The last axis of a robot wrist turns in one thin bearing in an aluminium nose. A ring at the front must hold that bearing and keep the oil in.

Datum: the nose's front face, outward positive.

- Nose: 114 mm outside, 96 H7 bore. Four clearance holes for M4 screws from behind, 52.5 mm from the axis, at 65, 145, 215 and 295°.
- Bearing: outer ring 96 mm, its front face at -4. A shim of about 0.5 mm, 91 × 95.8, goes in front of it. The ring must be clamped at its face.
- Turning shaft: 85 mm ground track, reaching +11.
- Lip seal: 85 × 95 × 4.
- A tool plate turns at +12.
- Tilting load on the bearing: up to 90 N m.
- A mark must show the axis's zero. Its mate, a dimple on the shaft's front shoulder, then stands at 90°.
- 300 a year.

Everything but the screws is round about one axis, so the cap is turned from 6061 and painted.

A spigot 95.8 mm across and 3.5 long enters the nose's bore and presses on the shim, which is picked so that the bearing's ring is clamped as the screws pull up. The bore behind the seal is 91 mm: it leaves a 2.4 mm rim, of which 1.4 mm is flat between the chamfers, to press on the ring and stays clear of the turning parts. At the front it opens to 95 mm over 4 mm for the lip seal, which so sits flush and can be changed from outside. The spigot has 0.1 mm of play all round, through which oil would creep out under a dry flange. A groove for a 2 mm O-ring, 1.6 mm deep, would leave only 0.8 mm of the rim that presses on the ring. So the back of the flange stays free of paint, and is bedded all over on anaerobic flange sealant when the cap is fitted, after the shim has been picked dry. The sealant sets between the metal faces without holding them apart, so the ring stays clamped.

The flange is 114 mm, level with the nose, and 9 mm thick. That keeps 3 mm from the tool plate and gives the M4 screws two diameters of thread in aluminium. That lets them be tightened fully without stripping, to 4 kN or more each, where 90 N m across a 105 mm circle asks only about 0.9 kN. The screws come from behind, so no heads face the spatter. A drilled dimple on the front marks zero.

CAD program (CadQuery, mm):

```python
"""Nose cap. z points outward along the axis, and the nose's front face lies at z = 84."""

import math
import cadquery as cq

LEAD_IN = 0.5
DRILL_POINT = 140
COVER_PLAY = 0.2


def polar(radius, angle):
    return radius * math.cos(math.radians(angle)), radius * math.sin(math.radians(angle))


WRIST_BEARING = (80, 96, 8)  # its thin rings would pass a tight fit on to the rollers: they sit line to line, on h5 and in H7, and are clamped at their faces
WRIST_SEAL = (85, 95, 4)
NOSE_SHIM = (91, 95.8, 0.5)
NOSE_D = 114
NOSE_X = (12, 84)
NOSE_SCREWS = [polar(52.5, a) for a in (65, 145, 215, 295)]
NOSE_END = 93
J6_BEARING_X = 72

J6_BEARING_END = J6_BEARING_X + WRIST_BEARING[2]
NOSE_CAP_X = J6_BEARING_END + NOSE_SHIM[2]

spigot_r = (WRIST_BEARING[1] - COVER_PLAY) / 2
flange_r = NOSE_D / 2
bore_r = NOSE_SHIM[0] / 2
seal_r = WRIST_SEAL[1] / 2
seal_z = NOSE_END - WRIST_SEAL[2]

# The back of the flange stays free of paint, and is bedded on anaerobic flange sealant, which isn't drawn
cap = (
    cq.Workplane("XZ")
    .polyline([
        (spigot_r - LEAD_IN, NOSE_CAP_X),
        (spigot_r, NOSE_CAP_X + LEAD_IN),
        (spigot_r, NOSE_X[1]),
        (flange_r - LEAD_IN, NOSE_X[1]),
        (flange_r, NOSE_X[1] + LEAD_IN),
        (flange_r, NOSE_END - LEAD_IN),
        (flange_r - LEAD_IN, NOSE_END),
        (seal_r + LEAD_IN, NOSE_END),
        (seal_r, NOSE_END - LEAD_IN),
        (seal_r, seal_z),
        (bore_r + LEAD_IN, seal_z),
        (bore_r, seal_z - LEAD_IN),
        (bore_r, NOSE_CAP_X + LEAD_IN),
        (bore_r + LEAD_IN, NOSE_CAP_X),
    ])
    .close()
    .revolve(360, (0, 0), (0, 1))
)

# M4 threads, right through the flange
cap = cap.faces(">Z").workplane(origin=(0, 0, NOSE_END)).pushPoints(NOSE_SCREWS).hole(4)

# One of two dimples that line up across a joint at its zero; the encoder gives the rest within the motor's turn
mark_r = 1.5
zero_mark = (
    cq.Workplane("XZ")
    .polyline([(0, 1), (mark_r, 1), (mark_r, -1), (0, -1 - mark_r / math.tan(math.radians(DRILL_POINT / 2)))])
    .close()
    .revolve(360, (0, 0), (0, 1))
    .translate((0, 52, NOSE_END))
)

result = cap.cut(zero_mark)
```
